A turbine's casing and hood each need a threaded port, closed by a G1/2 plug with 14 mm of thread and a 21 × 26 mm copper sealing ring. The same piece must suit both places: a 36 mm hole in a flat 20 mm deck, and a 36 mm hole at the crest of an 8 mm hood shell of 370 mm outside radius, both of weldable mild steel. Inside there is spray at atmospheric pressure, so tightening the plug is the only real load; 80 pieces are needed a year.

An 8 mm shell is too thin for 14 mm of plug thread, so the thread needs a body of its own. A plain ring turned from S235 bar welds readily to both plates.

It is 36 mm outside to fill the holes. Round the 20.96 mm thread that leaves a 7.5 mm wall, and a flat end face 34 mm across inside its chamfer, which fully carries the 26 mm sealing ring.

The length is 24 mm. In the hood it can stand 8 mm out, pass through the 8 mm shell and reach 8 mm inside, with room for a weld round the outside. In the deck it can sink 10 mm and stand 14 mm proud.

The thread runs right through and is cut after welding, so heat cannot distort it. Both outer rims have the same 1 mm chamfer, so the boss has no wrong way round.

The part in OpenSCAD (millimetres):

```openscad
// Port boss.

$fn = 96;

PORT_D = 36;
PORT_L = 24;
G12 = 20.955;
CHAMFER = 1;

// Half of the turned section, as radius and z
module port_profile() {
    polygon([
        [G12 / 2, 0],
        [G12 / 2, -PORT_L],
        [PORT_D / 2 - CHAMFER, -PORT_L],
        [PORT_D / 2, -PORT_L + CHAMFER],
        [PORT_D / 2, -CHAMFER],
        [PORT_D / 2 - CHAMFER, 0]
    ]);
}

module port() {
    rotate_extrude() port_profile();
}

port();
```
